We need 3,000 a year of the piece that joins a removable hand crank to the racking screw of a breaker truck and also holds that screw endwise in its front bearing. The screw's 16 mm journal is pushed in from behind and stands 13 out of a bush flange 24 in diameter; counted forward from that flange, a 5 mm cross pin goes through the journal at 7, two locking gates 2.5 thick close round the crank's square at 26 to 28.5, each with a fork 16.5 wide that must keep it from turning, and the piece may reach to 32, where the cabinet's door closes against the truck's front. The crank has a socket for a square of 14, is 28 outside and gives 25 N m against a stop, which pulls the piece against the flange with up to 7.2 kN.

The screw enters its bearing from behind, so whatever holds it at the front must be put on afterwards. That makes this a separate piece, pinned to the journal.

Its hub is 25 across and 17 long, with a bore of 16, 13.5 deep. The hub's face bears on the bush flange over a ring from 16.8 to 24, or 231 mm²: 7,200 / 231 = 31 MPa. The pin, 6.9 from that face, carries both torque and pull.

The square of 14 follows, 14.9 long, and ends 32 in front of the flange, so the gates close round it. Its corners are turned to 18 across: they still cannot turn in a fork of 16.5. A 2 mm chamfer leads the socket on. In torsion the square sees 25,000 / (0.208 x 14³) = 44 MPa.

It is turned from C45 bar, the square is milled, and the piece is zinc plated with masked seats.

CAD program (FreeCAD, mm):

```python
"""Crank spigot. The racking crank's square 14; its collar takes the screw's pull.

z = 0 is the hub's face, which has 0.1 of play to the bush flange; z points forward, to the crank.
SPIGOT_X, SPIGOT_PIN_X and TRUCK_FRONT are places along the truck, counted rearward, with the flange's face at -28.
"""

import FreeCAD as App
import Part
from FreeCAD import Vector

JOURNAL_D = 16
SPIGOT_X, SPIGOT_PIN_X, SPIGOT_HUB, CRANK_SQUARE, TRUCK_FRONT = -28.1, -35, (25, 17, 13.5), 14, -60
SQUARE_R = CRANK_SQUARE / 2 + 2


def half_section(*corners):
    """Corners (radius, z) of a round piece."""
    points = [Vector(radius, 0, z) for radius, z in corners]
    return Part.Face(Part.makePolygon(points + points[:1]))


squared = True

(d, collar, deep), long, r, bore = SPIGOT_HUB, SPIGOT_X - TRUCK_FRONT, SQUARE_R, JOURNAL_D / 2
spigot = half_section(
    (0, deep), (bore, deep), (bore, 0.4), (bore + 0.4, 0),
    (d / 2 - 0.5, 0), (d / 2, 0.5), (d / 2, collar - 0.5), (d / 2 - 0.5, collar),
    (r, collar), (r, long - 2), (r - 2, long), (0, long),
).revolve(Vector(0, 0, 0), Vector(0, 0, 1), 360)

if squared:
    square = Part.makeBox(CRANK_SQUARE, CRANK_SQUARE, long,
                          Vector(-CRANK_SQUARE / 2, -CRANK_SQUARE / 2, collar))
    waste = Part.makeCylinder(d / 2, long, Vector(0, 0, collar)).cut(square)
    spigot = spigot.cut(waste)
    pin_hole = Part.makeCylinder(2.5, 2 * d, Vector(0, -d, SPIGOT_X - SPIGOT_PIN_X), Vector(0, 1, 0))
    spigot = spigot.cut(pin_hole)

result = spigot
Part.show(result)
```
